A camera slide almost 6 m long hangs under a steel portal beam. This part joins the two at three places.
- Beam: square tube of 100 mm, with a flat, weldable underside.
- Slide: at each place a lug 60 mm long, 170 mm wide across the beam and 10 mm thick, with two 11 mm holes 70 mm either side of the beam's middle. Screws come from below.
- The slide's drive housing stands 3 mm above its mounting face and must not touch the beam.
- Load: about 50 kg in all, plus 600 N along the beam when the camera starts or stops.
- Indoors, painted with the beam.
- 180 a year, three to a cell.

The lug's holes lie 20 mm outside the beam's sides, so a plain bar across the underside reaches them with no drilling in the tube. It is 180 mm long, 5 mm past the lug at each end, and 60 mm wide like the lug.

The weight is trivial, so stress does not set the thickness; the thread does. An M10 x 25 screw passes 10 mm of lug and leaves 15 mm in the plate, one and a half diameters. A 20 mm plate holds that with 5 mm to spare. It also keeps the slide 20 mm below the beam, so the drive housing clears it by 17 mm.

S235 welds without preheating at this size. The outline is laser cut with 6 mm corners. The two threads are drilled and tapped right through in a jig, so chips and paint can be cleared from either side. The piece is tumbled, welded across the beam and painted with it.

The part in build123d (millimetres):

```python
"""Slide hanger."""

import math
from collections import namedtuple
from build123d import *

def plane_z(z, x=0, y=0, way=1):
    return Plane((x, y, z), (1, 0, 0), (0, 0, way))


Holes = namedtuple("Holes", "on spots d depth thread sink reamed", defaults=(0, None, False))  # thread: tapped length; sink: counterbore (d, depth); reamed: the hole, or the counterbore over a thread, is H7
Facing = namedtuple("Facing", "on d opening long", defaults=(0, 0))  # a faced ring, drawn out along -x by long
Pad = namedtuple("Pad", "on side opening corner")  # a faced square
Bore = namedtuple("Bore", "on d depth floor", defaults=(0,))  # floor: the diameter to which its floor is cut; 0 if it has none
STOCK = 4
LEAD = 1
BREAK = 0.4
PITCH = {3: 0.5, 4: 0.7, 5: 0.8, 6: 1, 8: 1.25, 10: 1.5, 12: 1.75, 16: 2, 20: 2.5}
HANGER_T = 20
HANGER_SPOTS = [(0, 70), (0, -70)]


def outline(points, on=Plane.XY):
    """A sketch through (x, y, corner): a positive corner is a chamfer, a negative one a radius."""
    ends = []
    for before, here, after in zip(points[-1:] + points[:-1], points, points[1:] + points[:1]):
        p, size = Vector(here[:2]), here[2] if len(here) > 2 else 0
        a, b = ((Vector(q[:2]) - p).normalized() for q in (before, after))
        half = math.radians(a.get_angle(b)) / 2
        leg = size if size >= 0 else -size / math.tan(half)
        ends.append((p + a * leg, p + (a + b).normalized() * (size - size / math.sin(half)) if size < 0 else None, p + b * leg))
    with BuildSketch(on) as sketch:
        with BuildLine():
            for (start, crown, end), following in zip(ends, ends[1:] + ends[:1]):
                if crown is not None:
                    ThreePointArc(start, crown, end)
                elif start != end:
                    Line(start, end)
                Line(end, following[0])
        make_face()
    return sketch.sketch


def turned(profile, on=Plane.XY, mode=Mode.ADD):
    half = outline([(d / 2, *rest) for d, *rest in profile], Plane(on.origin, on.x_dir, -on.y_dir))
    revolve(half, Axis(on.origin, on.z_dir), mode=mode)


def disc(d, z0, z1, bore=0, on=Plane.XY, mode=Mode.ADD):
    turned([(bore, z0), (d, z0), (d, z1), (bore, z1)], on, mode)


def oblong(x0, x1, y0, y1, corner=0):
    return [(x0, y0, corner), (x1, y0, corner), (x1, y1, corner), (x0, y1, corner)]


def prism(points, on, height, taper=0, mode=Mode.ADD):
    extrude(outline(points, on), abs(height), dir=on.z_dir * math.copysign(1, height), taper=taper, mode=mode)


def stadium(d, long, on):
    """A circle at the origin, drawn out along -x."""
    with BuildSketch(on) as sketch:
        with Locations((-long / 2, 0)):
            SlotCenterToCenter(long, d)
    return sketch.sketch


def drill_size(holes):
    return round(holes.d - PITCH[holes.d] + 0.001, 1) if holes.thread else holes.d - 0.3 if holes.reamed else holes.d


def cutter(cut):
    """The metal that a machined feature takes away, about its own origin."""
    with BuildPart() as tool:
        if isinstance(cut, Pad):
            prism(oblong(-cut.side / 2, cut.side / 2, -cut.side / 2, cut.side / 2, -cut.corner), Plane.XY, 2 * STOCK)
        elif isinstance(cut, Facing) and cut.long:
            extrude(stadium(cut.d, cut.long, Plane.XY), 2 * STOCK)
        elif isinstance(cut, Facing):
            disc(cut.d, 0, 2 * STOCK)
        elif isinstance(cut, Bore):
            turned([(0, -cut.depth), (cut.d, -cut.depth), (cut.d, -LEAD), (cut.d + 2 * LEAD + 1, 0.5), (0, 0.5)])
        else:
            core, (wide, deep) = drill_size(cut), cut.sink or (cut.d, 0)
            steps = [(cut.d, -cut.thread), (core, -cut.thread)] if cut.thread else [(cut.d, -cut.depth)] * cut.reamed
            mouth = [(0, 3), (wide, 3), (wide, -deep)] if cut.sink else [(0, 1), (wide, 1)]
            hole = [(cut.d, -deep)] * bool(cut.sink) + steps + [(core, -cut.depth), (0, -cut.depth - (0.3 if cut.reamed else 0.18) * core)] if cut.depth else [(0, -deep)]
            turned(mouth + hole)
    return tool.part


def machine(*cuts):
    for cut in cuts:
        tool = cutter(cut)
        add([cut.on.location * Pos(*spot) * tool for spot in getattr(cut, "spots", [(0, 0)])], mode=Mode.SUBTRACT)


def square_edges(builder):
    """The outside edges at which two faces meet at about a right angle."""
    sides = {}
    for face in builder.faces():
        for edge in face.edges():
            sides.setdefault(edge, []).append(face.normal_at(edge @ 0.5))
    solid = builder.solid()
    return [edge for edge, (a, *b) in sides.items() if b and a.dot(b[0]) < 0.5 and not solid.is_inside(edge @ 0.5 + (a - b[0]) / 10)]


def break_edges(builder, *on, size=BREAK):
    """Chamfers all square edges, or only the outermost rim that lies on each of the planes."""
    rims = [[face.outer_wire() for face in builder.faces().filter_by(plane) if abs(plane.to_local_coords(face.center()).Z) < 0.01] for plane in on]
    chamfer([edge for wires in rims for edge in max(wires, key=lambda wire: wire.length).edges()] or square_edges(builder), size)


Plate = namedtuple("Plate", "edge t holes windows drilled", defaults=((), (), ()))  # holes: (d, spots) that the torch cuts


def centred(w, h, corner=0, at=(0, 0)):
    return oblong(at[0] - w / 2, at[0] + w / 2, at[1] - h / 2, at[1] + h / 2, corner)


def tapped_through(t, spots, size):
    return Holes(plane_z(t), spots, size, t + 4 * PITCH[size], t + 2 * PITCH[size])


HANGER = Plate(centred(60, 180, -6), HANGER_T, drilled=[tapped_through(HANGER_T, HANGER_SPOTS, 10)])


def blank(plate):
    """The flat that the torch cuts; a number as its edge is a diameter."""
    with BuildSketch() as flat:
        add(outline(plate.edge)) if isinstance(plate.edge, list) else Circle(plate.edge / 2)
        for d, spots in plate.holes:
            with Locations(*spots):
                Circle(d / 2, mode=Mode.SUBTRACT)
        for window in plate.windows:
            add(outline(window), mode=Mode.SUBTRACT)
    return flat.sketch


plate = HANGER
broken = 0

with BuildPart() as piece:
    extrude(blank(plate), plate.t, dir=(0, 0, 1))
    if broken:
        break_edges(piece, size=broken)
    machine(*plate.drilled)

result = piece.part
```
